- Hangs one ball-bearing slide of a keyboard drawer under a desk; one each side, 400 a year.
- Datum: the middle of the slide's length and height, on its mounting face.
- Slide: 250 mm long, 35 mm high, with M4 screws 80 mm in front of and behind the middle. They are driven from the drawer's side.
- Above run two crosswise steel channels, each 40 mm wide, centred 100 mm in front of and behind the middle. Their lower edges are 22 mm above it. The rail hangs from them.
- The drawer runs on the slide's open side; the other side is free.
- Load: half of a 4 kg drawer, plus half of a 100 N hand on its front, 320 mm ahead of the middle.
- Under the desk, in a dry workshop.

The slide needs an upright face and the channels need a level one, so the rail is an angle: 40 mm high, 20 mm wide, bent once from 1.5 mm DC01, welded to the channels and powder coated with the cabinet. The level leg points away from the drawer.

Its length of 244 mm covers both channels with 2 mm to spare at each end. With the drawer out, a hand on its front puts 50 N on this rail, 320 mm ahead of the middle. Half the drawer adds 20 N, which lies further back but is reckoned at the front too. The front weld then carries at most 70 x 420 / 200 = 147 N down and the rear one 77 N up, little for either.

The upright leg ends 18 mm below the middle, just past the slide's lower edge, so the slide is backed over its whole height.

Two 5.4 mm holes take self-clinching M4 nuts, since no spanner reaches behind. The part is symmetrical from front to back; turned round, it serves the other side.

The model, in OpenSCAD:

```openscad
// Drawer rail.

$fn = 96;

CLINCH_HOLE = 5.4; // self-clinching nut M4
DESK_H = 730;
SHEET = 1.5;
DECK = 2;
CEILING = DESK_H - DECK;
STIFFENER_H = 28;
SLIDE_Z = 678;
SLIDE_SCREWS = [-80, 80];
RAIL_L = 244;
eps = 0.01;

top = CEILING - STIFFENER_H - SLIDE_Z;

function arc(centre, r, from, to, steps = $fn / 4) =
    [for (i = [0:steps])
        let (a = from + (to - from) * i / steps)
        centre + r * [cos(a), sin(a)]];

// The section of the bent sheet; the inside radius is the sheet's thickness.
module section() {
    bend = [-2 * SHEET, top - 2 * SHEET];
    polygon(concat(
        [[0, -18]],
        arc(bend, 2 * SHEET, 0, 90),
        [[-20, top], [-20, top - SHEET]],
        arc(bend, SHEET, 90, 0),
        [[-SHEET, -18]]
    ));
}

difference() {
    rotate([90, 0, 0])
        linear_extrude(height = RAIL_L, center = true)
            section();

    for (y = SLIDE_SCREWS)
        translate([-SHEET - eps, y, 0])
            rotate([0, 90, 0])
                cylinder(d = CLINCH_HOLE, h = SHEET + 2 * eps);
}
```
